- Ends the travel of a hinged link, by standing in the way of a 124 mm high tab on it.
- It is fixed between two 304L lugs whose facing sides are 152 mm apart.
- Datum: the hinge pin's axis, with y toward the chamber. A round sleeve of 19 mm radius turns on the pin.
- On the chamber: at 110° the tab's edge arrives at x = -18.0, y = 34.9, moving toward -x. The lugs end at x = -30.
- On the door: the tab's tip reaches x = -39. Its face must be stopped at y = 6.4, with a lap of about 9 mm.
- Load: up to 3 kN on one tab, from a person pushing the open door.
- Bare metal, cleaned after welding. Two of each use per machine, 48 a year in all.

One section can serve both places if it offers a broad face and a narrow one. On the chamber, the room from the contact line at x = -18 to the lugs' edge at -30 gives 12 mm of thickness. The bar is 50 mm deep and starts at y = 25, so the tab lands 10 mm in from its edge and the turning sleeve clears it by 12 mm.

Loaded on that broad face, the bar is a beam 152 mm long. 3 kN spread over the tab's 124 mm in its middle gives 68 N·m over 1.2 cm³, or 56 MPa with free ends. On the door the tab meets the 12 mm edge, which covers the 9 mm lap, and the bar is much stiffer that way.

So it is 50 x 12 mm flat bar in 304L, sawn to 152 mm and welded to both lugs. No holes or milling are needed.

CAD program (FreeCAD, mm):

```python
"""Stop bar. It stands between two lugs; on the chamber it ends the door's swing, on the door its float.

The origin is a corner of the bar on the lower lug, not the hinge pin's axis. From that axis it lies at x = -18, y = 25 on the chamber,
and at x = -30, y = 6.4 on the door.
"""

import FreeCAD as App
import Part
from FreeCAD import Vector

HINGE_GAP = 152
STOP_BAR = (12, 50)

w, depth = STOP_BAR
bar = Part.makeBox(w, depth, HINGE_GAP, Vector(-w, 0, 0))

result = bar
Part.show(result)
```
